On a small tracked robot the upper run of each rubber belt spans about 780 mm between its end wheels, and this part keeps it from sagging onto the track's two side plates. Measured from the plates' upper edge, the belt's inner face runs 5.5 mm above; its middle carries teeth 22 mm wide and 6 mm high, with smooth lanes on both sides, and it moves at 0.6 m/s in mud and rain with about 8 N of its own weight in this run. The plates' inner faces are 60 mm apart and have countersunk M4 holes 7 mm below the edge, 56 mm ahead of and behind the part's middle; a chain guard's fork, 16.8 mm wide with its floor 13.4 mm below the edge, comes up round the front pair. We need 120 a year.

The belt rubs here whenever the robot drives, so the part is milled from acetal, which slides on rubber without grease and takes up little water.

It fills the 60 mm between the plates. Its top stands 5 mm above their edge, 0.5 mm below the belt's normal line, so it touches only when the belt sags. A groove 26 mm wide and 6.5 mm deep passes the 22 mm teeth with 2 mm on each side. Below them it leaves 1 mm on the belt's normal line, and 0.5 mm when the belt rests on the part. That leaves two lanes, 17 mm wide, to carry the belt. The upper end corners are rounded to 4 mm, so the belt meets no sharp edge in either direction.

The underside is cut away over 96 mm. What remains is a bridge on two feet, each 16 mm wide, and the front one fits the guard's fork with 0.4 mm on each side. Each foot has an M4 thread 10 mm deep in both ends for the plates' screws.

The model, in CadQuery:

```python
"""Belt slider."""

import cadquery as cq

PITCH = {2: 0.4, 3: 0.5, 4: 0.7, 5: 0.8, 6: 1, 8: 1.25}
TRACK_IN = 138
TRACK_OUT = 214
PLATE_T = 8
TRACK_W = TRACK_OUT - TRACK_IN
BETWEEN = TRACK_W - 2 * PLATE_T
TOOTH_R = 6
TOOTH_W = 22
EDGE_GAP = 5.5  # from the plates' upper edge to the belt
SLIDER_SCREWS = [(-56, -7), (56, -7)]


def tap(points, level, thread, depth):
    """A blind thread, with the tap drill's run-out below it."""
    top = cq.Workplane("XY", origin=(0, 0, level)).pushPoints(points)
    run_out = top.circle((thread - PITCH[thread]) / 2).extrude(-(depth + 2 * PITCH[thread]))
    return top.circle(thread / 2).extrude(-depth).union(run_out)


slider = (
    cq.Workplane("XY")
    .moveTo(-64, -13)
    .lineTo(64, -13)
    .lineTo(64, EDGE_GAP - 0.5)
    .lineTo(-64, EDGE_GAP - 0.5)
    .close()
    .extrude(BETWEEN / 2, both=True)
    .edges("|Z and >Y")
    .fillet(4)
)

recess = cq.Workplane("XY", origin=(0, -16, 0)).box(96, 24, BETWEEN).edges("|Z").fillet(7)
slider = slider.cut(recess)

groove = cq.Workplane("XY", origin=(0, EDGE_GAP - (TOOTH_R + 1) / 2, 0)).box(140, TOOTH_R + 1, TOOTH_W + 4)
slider = slider.cut(groove)  # passes the teeth

screws = tap(SLIDER_SCREWS, BETWEEN / 2, 4, 10)
slider = slider.cut(screws).cut(screws.mirror("XY"))

result = slider
```
